A servo must drive the wave generator of a strain wave reducer in a robot's shoulder. Please design the link between them. It turns at up to 4,000 rpm in grease and passes 2.7 N m at peak.

Measure from the motor's face. The shaft is 19 mm and ends at 35 mm, with an M6 thread in its end. Its shoulder, 24 mm across, ends at 4 mm. The key is 6 x 6 x 25 mm, from 5 to 30 mm, and stands 2.5 mm proud.

A rubber lip seal for a 30 mm track lies between 10.5 and 17.5 mm, and its fixed housing ends at 18 mm. The wave generator has a 32 mm bore, is 8 mm thick and starts at 24 mm; it has four clearance holes for M4 on 40 mm. A 30 mm clamping disc goes over the shaft's end.

The wave generator's seat may run out by 0.015 mm against the link's bore. Yearly need: 400.

A lip seal wears a soft shaft, and the wave generator needs a seat true to 0.015 mm. So the hub is turned from C45, broached and hardened. Hardening warps the bore, so that is ground next, to 19 H6, and the seal track and pilot are then ground true to it.

It starts on the motor's shoulder at 4 mm and ends at 36 mm, 1 mm past the shaft. The clamping disc therefore presses on the hub and not on the shaft's end. A taper 3.5 mm long leads the seal's lip onto the 30 mm track.

The flange is 50 mm across and fills 19 to 24 mm. That leaves 1 mm over the fixed housing and 5 mm of thread for the four M4 screws. The pilot is 0.005 mm under 32 mm, with a small relief at its foot where the grinding wheel runs out.

The keyway is 2.8 mm deep and leaves 2.3 mm of wall under the seal track. The torque presses on the key with 2.7 / 0.0095 = 284 N, which is little.

The model, in CadQuery:

```python
"""Shoulder hub."""

import cadquery as cq

HUB_FIT = 0.005
LEAD_IN = 0.5
RELIEF_W, RELIEF_DEPTH = 1.5, 0.3  # where a ground seat runs out at a shoulder
KEYWAY = {4: 1.8, 5: 2.3, 6: 2.8}  # DIN 6885: depth in the hub
MOTOR_SHAFT, MOTOR_SHAFT_L, MOTOR_KEY = 19, 35, 6
MOTOR_SHOULDER_H = 4
UNIT_BORE, WAVE_PCD, WAVE_SCREW = 32, 40, 4
WAVE_Z = 1
HUB_FLANGE_T = 5
SEAL_LEAD = 3.5
END_GAP = 1
SHOULDER_SEAL = (30, 47)
SHOULDER_SEAT_Z = 214
MOTOR_PLATE_Z = 191


def keyway(shaft, width, height):
    """DIN 6885 keyway right through a hub, toward +x."""
    return cq.Workplane(origin=(0, 0, height[0])).box(
        shaft / 2 + KEYWAY[width], width, height[1] - height[0], centered=(False, True, False)
    )


SHOULDER_WAVE_Z = SHOULDER_SEAT_Z + WAVE_Z - MOTOR_PLATE_Z  # from the motor's face to the wave generator

seal = SHOULDER_SEAL
wave_z = SHOULDER_WAVE_Z
stock = 0

flange, pilot, clamp = WAVE_PCD / 2 + WAVE_SCREW + 1, (UNIT_BORE - HUB_FIT) / 2 + stock, MOTOR_SHAFT_L + END_GAP
track, relief = seal[0] / 2 + stock, UNIT_BORE / 2 - RELIEF_DEPTH
flange_z = wave_z - HUB_FLANGE_T
root_r = 1

hub = (
    cq.Workplane("XZ")
    .moveTo(MOTOR_SHAFT / 2 + LEAD_IN, MOTOR_SHOULDER_H)
    .lineTo(track - 1.25, MOTOR_SHOULDER_H)
    .lineTo(track, MOTOR_SHOULDER_H + SEAL_LEAD)
    .lineTo(track, flange_z - root_r)
    .tangentArcPoint((track + root_r, flange_z), relative=False)
    .lineTo(flange - LEAD_IN, flange_z)
    .lineTo(flange, flange_z + LEAD_IN)
    .lineTo(flange, wave_z - LEAD_IN)
    .lineTo(flange - LEAD_IN, wave_z)
    .lineTo(relief, wave_z)
    .lineTo(relief, wave_z + RELIEF_W)
    .lineTo(pilot, wave_z + RELIEF_W)
    .lineTo(pilot, clamp - LEAD_IN)
    .lineTo(pilot - LEAD_IN, clamp)
    .lineTo(MOTOR_SHAFT / 2, clamp)
    .lineTo(MOTOR_SHAFT / 2, MOTOR_SHOULDER_H + LEAD_IN)
    .close()
    .revolve(360, (0, 0, 0), (0, 1, 0))
)
hub = hub.cut(keyway(MOTOR_SHAFT, MOTOR_KEY, (0, clamp)))

wave_screws = (
    cq.Workplane(origin=(0, 0, flange_z))
    .polarArray(WAVE_PCD / 2, 45, 360, 4)
    .circle(WAVE_SCREW / 2)
    .extrude(HUB_FLANGE_T)
)
hub = hub.cut(wave_screws)

result = hub
```
